The chassis plate of a 61 kg spray robot, 1,000 a year, lies in a shell 537 x 357 mm inside (±1); positions are (x rearward,±y) from the drive axle's middle. It clears a battery 160 x 100 at the datum, wheels and arms (x ±85, y 84 to 157), castor carriers (ahead of −180, beyond y 84) and sensors (ahead of −167, within y 42). It takes M10 castor stems at (205,145), 108 N each when turned 28 outboard; pivot blocks, 202 N each (tripled in shocks), by M6 at (−62,65) and (−38,65); a box below by M6 at (±109,30) and (±109,140); frames by M5 at y 64, x −75, 80 and 235; the shell by M5 at (−256,70) and (234,166); strap, contacts and hatch by M4 at (±128,0), (231,47), (−238,55) and (−175,55); motor plugs 18 across at (160,32); and charging leads at (207,0).

Nearly everything in the robot is located from this plate, so one laser program cuts its outline and all its holes from 3 mm S235. Black powder protects it.

At 534 x 354 it leaves 1.5 mm to the shell on every side, more than the shell's ±1. Ahead of x −164 it narrows to a tongue 160 wide, between the moving castor carriers. An open notch 92 wide lets the sensors in from below.

The battery window is 164 x 104, with 2 mm all round for an edge trim. The wheel wells are 180 x 80. They leave 29 mm of steel beside the battery and 16 mm outboard.

A castor turned outboard puts 108 N at 109 mm from the frame's screws, which makes 11.8 N m. If only a strip 100 mm wide carries it, the stress is 79 MPa, so a shock of two and a half times stays under the yield of 235 MPa.

Clinch nuts sit in holes of 8.7, 6.4 and 5.4, since most screws come from one side only.

CAD program (CadQuery, mm):

```python
"""Floor plate."""

import cadquery as cq

SIDES = (-1, 1)
SKIN = 1.5
PLATE = 3
CLEAR = {3: 3.4, 4: 4.5, 5: 5.5, 6: 6.6, 10: 11}  # ISO 273 medium
WIDE = {4: 5.2, 5: 6.4}  # where a screw meets a weldment
CLINCH = {3: (4.2, 6.3, 1.5), 4: (5.4, 7.9, 2), 5: (6.4, 8.7, 2), 6: (8.7, 11, 4)}  # hole, body, height
HALF_L, HALF_W = 270, 180
LUG_X, NOSE_LUG_Y, LUG_REACH = 234, 70, 12.5  # two lugs on the sides, close by the rear castors, and two on the nose
LUGS = [(x, s * y) for x, y in ((SKIN - HALF_L + LUG_REACH, NOSE_LUG_Y), (LUG_X, HALF_W - SKIN - LUG_REACH)) for s in SIDES]
SKIRT_PLAY = 1.5
TONGUE_X, TONGUE_Y = -164, 80  # ahead of this the floor plate lies between the swing arms
RIB_X = 80
RIB_FEET, RIB_FOOT_Y = (-155, 0, 155), 64
BATTERY, STRAP_X = (160, 100, 80), 128
TRIM = 2
LEAD_HOLE = 16
MOTOR_HOLE, MOTOR_LEAD_AT = 25, (160, 32)  # passes the motor's plug, 18.2 across corners, before its split grommet goes in
HATCH_X = (-266, -162)
HATCH_Y = 46
HATCH_SCREWS = [(x, s * 55) for x in (-238, -175) for s in SIDES]
DOCK_X = 231
DOCK_EAR = 47
CHARGE_LEAD_AT = (DOCK_X - 24, 0)
BOX_SCREWS = [(a * 109, b * y) for a in SIDES for b in SIDES for y in (30, 140)]
WHEEL_D = 170
CASTOR_X = 205
CASTOR_Y = 145
PIVOT_X = -50
BLOCK_PITCH = 24
BLOCK_SCREW_Y = 65


def windows(points, w, h, r):
    """Rounded rectangles through the plate's thickness."""
    return cq.Workplane("XY").pushPoints(points).rect(w, h).extrude(PLATE).edges("|Z").fillet(r)


PIVOT_SCREWS = [(PIVOT_X + k * BLOCK_PITCH / 2, s * BLOCK_SCREW_Y) for s in SIDES for k in SIDES]
REAR_CASTORS = [(CASTOR_X, s * CASTOR_Y) for s in SIDES]
RIB_SCREWS = [(RIB_X + x, s * RIB_FOOT_Y) for s in SIDES for x in RIB_FEET]
STRAP_SCREWS = [(s * STRAP_X, 0) for s in SIDES]
DOCK_SCREWS = [(DOCK_X, s * DOCK_EAR) for s in SIDES]
MOTOR_HOLES = [(MOTOR_LEAD_AT[0], s * MOTOR_LEAD_AT[1]) for s in SIDES]

x, y = (size - SKIN - SKIRT_PLAY for size in (HALF_L, HALF_W))
edge = [(x, y), (TONGUE_X, y), (TONGUE_X, TONGUE_Y), (-x, TONGUE_Y)]
plate = (
    cq.Workplane("XY")
    .polyline([*((u, -v) for u, v in edge[::-1]), *edge])
    .close()
    .extrude(PLATE)
    .edges("|Z")
    .fillet(3)
    .cut(windows([(0, 0)], BATTERY[0] + 2 * TRIM, BATTERY[1] + 2 * TRIM, 6 + TRIM))
    .cut(windows([(HATCH_X[1] - 60, 0)], 120, 2 * HATCH_Y, 5))  # lidar and camera come out downward
    .cut(windows([(0, s * 121) for s in SIDES], WHEEL_D + 10, 80, 6))  # wheel and swing arm
)
plate = (
    plate.faces(">Z")
    .workplane(origin=(0, 0, PLATE))
    .pushPoints(REAR_CASTORS)
    .hole(CLEAR[10])
    .pushPoints(BOX_SCREWS)
    .hole(CLINCH[6][0])
    .pushPoints(PIVOT_SCREWS)
    .hole(CLEAR[6])
    .pushPoints(RIB_SCREWS)
    .hole(CLINCH[5][0])
    .pushPoints(STRAP_SCREWS + DOCK_SCREWS + HATCH_SCREWS)
    .hole(CLINCH[4][0])
    .pushPoints(LUGS)
    .hole(WIDE[5])
    .pushPoints(MOTOR_HOLES)
    .hole(MOTOR_HOLE)
    .pushPoints([CHARGE_LEAD_AT])
    .hole(LEAD_HOLE)
)

result = plate
```
